- Keeps ten coils of 0.4 mm wire off a stepper motor's 25 mm stator stack. One is needed at each end, 40,000 a year.
- Slots: between ten-sided outlines 20 mm (inner) and 25.5 mm (outer) from axis to flat, with pole necks 4.4 mm wide and 1.6 mm mouths to the bore.
- A needle winds the coils in place through the mouths; the turns must not slip off the ends.
- At the rear it carries a ring-shaped circuit board, 38.6 mm inside and 53.4 mm outside, 3.5 mm behind the stack. The board has two slots 1.7 mm wide, opposite each other, 25.5 mm from the axis.
- The end bell's wall stands about 27.3 mm from the axis.
- Coils may reach about 105 °C.
- Few new tools are available.

The coils' heat decides the material: PBT-GF30 V0, good for about 130 °C, injection moulded. One shape serves both ends, so one tool does; at the front its pegs simply stay unused.

Liners reach 12.3 mm into the slots, so two pieces meet in the middle with 0.4 mm to spare. They have 0.05 mm of play in the slot and 0.5° of draft, which leaves walls from 0.95 mm at the root to about 0.74 mm at the tip. Gaps at the slot mouths, 2.4 mm wide at the liners' tips and 2.2 mm at the end plate, let the needle through.

On the 0.8 mm end plate stand two ten-sided guards, inside and outside the coil ends. They hold the turns and, at 3.5 mm high, form the board's seat. Two 1.5 mm pegs enter the board's slots.

The plate's radius is 26.9 mm, with a flat at 26.4 mm on one side. The gate is trimmed along that flat, so its stub stays off the bell's wall.

CAD program (CadQuery, mm):

```python
"""Insulator."""

from math import cos, radians, sin, tan
import cadquery as cq

LEAD_IN = 0.3
STACK_L = 25
POLES = 10
SHOE = 20
YOKE = 25.5
NECK_W = 4.4
POLE_PITCH = 360 / POLES
LINER_T, LINER_PLAY, LINER_L, LINER_DRAFT = 1, 0.05, STACK_L / 2 - 0.2, 0.5
INSULATOR_R, INSULATOR_FLAT, INSULATOR_T, GUARD_H, NEEDLE_GAP = 26.9, 26.4, 0.8, 3.5, 2.4
PEG_D = 1.5
PEG_AT = 25.5
PEG_H = 1.5


def lean(length, angle):
    return length * tan(radians(angle))


def decagon(apothem):
    """Closed outline with a flat, not a corner, on +x."""
    r = apothem / cos(radians(POLE_PITCH / 2))
    corners = [
        (r * cos(radians((i + 0.5) * POLE_PITCH)), r * sin(radians((i + 0.5) * POLE_PITCH)))
        for i in range(POLES)
    ]
    return corners + corners[:1]


def ring(outer, inner):
    return cq.Sketch().polygon(decagon(outer)).polygon(decagon(inner), mode="s")


def slots(inset=0):
    """The ten winding slots."""
    pattern = ring(YOKE - inset, SHOE + inset)
    # Each bar spans two opposite necks
    for i in range(POLES // 2):
        pattern = pattern.rect(3 * SHOE, NECK_W + 2 * inset, angle=i * POLE_PITCH, mode="s")
    return pattern


def make_insulator():
    # Slot liners, which end just short of the middle of the stack
    liners = cq.Workplane("XY").placeSketch(slots(LINER_PLAY)).extrude(-LINER_L, taper=LINER_DRAFT)
    liners = liners.cut(
        cq.Workplane("XY", origin=(0, 0, -LINER_L))
        .placeSketch(slots(LINER_T - lean(LINER_L, LINER_DRAFT)))
        .extrude(LINER_L, taper=LINER_DRAFT)
    )

    # Flat along which the gate is trimmed: it keeps the vestige off the bell's wall
    outline = (
        cq.Sketch()
        .circle(INSULATOR_R)
        .polygon(decagon(SHOE), mode="s")
        .push([(INSULATOR_FLAT + INSULATOR_R / 2, 0)])
        .rect(INSULATOR_R, INSULATOR_R, mode="s")
        .reset()
    )
    plate = (
        cq.Workplane("XY")
        .placeSketch(outline)
        .extrude(INSULATOR_T)
        .cut(cq.Workplane("XY").placeSketch(slots(LINER_T)).extrude(INSULATOR_T))
    )
    insulator = plate.union(liners)

    # Guards on both sides of the coil ends; they carry the connection board
    for inner in (SHOE, YOKE - LINER_T):
        insulator = insulator.union(
            cq.Workplane("XY", origin=(0, 0, INSULATOR_T))
            .placeSketch(ring(inner + LINER_T, inner))
            .extrude(GUARD_H - INSULATOR_T)
        )
    pegs = (
        cq.Workplane("XY")
        .pushPoints([(PEG_AT, 0), (-PEG_AT, 0)])
        .circle(PEG_D / 2)
        .extrude(GUARD_H + PEG_H)
    )
    insulator = insulator.union(pegs).faces(">Z").edges().chamfer(LEAD_IN)

    # Gaps for the winding needle
    for start, end, angle in ((-LINER_L, INSULATOR_T, LINER_DRAFT), (INSULATOR_T, GUARD_H, 0)):
        insulator = insulator.cut(
            cq.Workplane("XY", origin=(0, 0, start))
            .polarArray(SHOE + LINER_T, POLE_PITCH / 2, 360, POLES)
            .rect(NECK_W, NEEDLE_GAP)
            .extrude(end - start, taper=angle)
        )
    return insulator


result = make_insulator()
```
